Two concentric steel poles form the working face of a pneumatic magnetic gripper, and this ring must join them, seal them and keep magnetic flux from passing between them. From the face at z = 0, the outer pole's bore is 22.4 mm up to z = 1.5, where its edge is tapered out to 22.7 mm, and 23.6 mm beyond; the centre pole is 11.63 mm across up to z = 2, then has a 13 mm neck whose shoulder is flat out to 12.4 mm, and a 14.5 mm flange from z = 3.3 to 3.8, while a moving piston comes down to z = 4.3. At 0.9 MPa air and magnet together load the centre pole outwards with up to 650 N, a bowed sheet can push it inwards with 200 N, the seams take 22 x 1 and 13 x 1 O-rings, and 3,000 rings are needed a year.

The ring must not carry flux, so it is aluminium, turned and anodised. It holds the poles 5.4 mm apart at the face and is 3.8 mm thick, which leaves 0.5 mm under the piston.

Outward thrust goes through ledges. The 23.5 mm flange bears on the outer pole's step over about 27 mm², so 650 N gives 24 MPa. The centre pole's shoulder bears on the ring's inner ledge over about 9 mm², or roughly 70 MPa, which 6061-T6 carries.

Inward pushes have no ledge, so the seats are pressed: 22.43 mm outside and 11.6 mm inside, each with 0.03 mm of interference as cut. Both seats and the outer seal's groove are cut in one chucking, so the poles stay concentric.

The outer O-ring has a 22 mm groove and the inner one a 14.6 mm bore. Each gives a 1 mm cord 0.8 mm of radial room, a 20% squeeze.

The part in CadQuery (millimetres):

```python
"""Joining ring. Keeps the poles apart. Origin: the middle of the working face."""

import math
import cadquery as cq

PRESS = 0.03  # interference of a pressed seat as cut, on the diameter; the two coats add 0.02
CLEAR = 0.1  # play of a piece that only drops in
FINE_EDGE = 0.2  # lead-in chamfer on a thin wall, 45 degrees
SEAL_LEAD = 0.5  # length of the lead-in that a seal passes
PRESS_LEAD = 0.3  # length of the lead-in of a pressed seat
LEAD_ANGLE = 30
RING_SEAL = (22, 1)  # between joining ring and outer pole
CENTRE_SEAL = (13, 1)  # between centre pole and joining ring
STEP_SEAL_DEPTH = 0.8  # radial room of the 1 mm cords: 20% squeeze
STEP_SEAL_L = 1.3
POLE_SEAL_BORE = RING_SEAL[0] + 2 * STEP_SEAL_DEPTH
JOINING_D = 22.4
JOINING_SEAT_L = 1.5
JOINING_LAND = 0.5  # on each side of the seal's groove
JOINING_FLANGE_D = POLE_SEAL_BORE - CLEAR
JOINING_GROOVE_Z = JOINING_SEAT_L + JOINING_LAND
JOINING_T = JOINING_GROOVE_Z + STEP_SEAL_L + JOINING_LAND
CENTRE_D = 11.6
CENTRE_NECK_D = CENTRE_SEAL[0]
CENTRE_SEAL_BORE = CENTRE_NECK_D + 2 * STEP_SEAL_DEPTH
CENTRE_FLANGE_Z = JOINING_T - JOINING_LAND
CENTRE_SEAT_L = CENTRE_FLANGE_Z - STEP_SEAL_L


def lead_width(length):
    return length * math.tan(math.radians(LEAD_ANGLE))


groove_top = JOINING_GROOVE_Z + STEP_SEAL_L
seat_r = (JOINING_D + PRESS) / 2
section = [
    # outside, upwards
    (seat_r - FINE_EDGE, 0),
    (seat_r, FINE_EDGE),
    (seat_r, JOINING_SEAT_L),
    (JOINING_FLANGE_D / 2, JOINING_SEAT_L),
    (JOINING_FLANGE_D / 2, JOINING_GROOVE_Z),
    (RING_SEAL[0] / 2, JOINING_GROOVE_Z),
    (RING_SEAL[0] / 2, groove_top),
    (JOINING_FLANGE_D / 2, groove_top),
    (JOINING_FLANGE_D / 2, JOINING_T),
    # bores, downwards
    (CENTRE_SEAL_BORE / 2 + lead_width(SEAL_LEAD), JOINING_T),
    (CENTRE_SEAL_BORE / 2, JOINING_T - SEAL_LEAD),
    (CENTRE_SEAL_BORE / 2, CENTRE_SEAT_L),
    (CENTRE_D / 2 + lead_width(PRESS_LEAD), CENTRE_SEAT_L),
    (CENTRE_D / 2, CENTRE_SEAT_L - PRESS_LEAD),
    (CENTRE_D / 2, 0),
]

result = cq.Workplane("XZ").polyline(section).close().revolve(360, (0, 0, 0), (0, 1, 0))
```
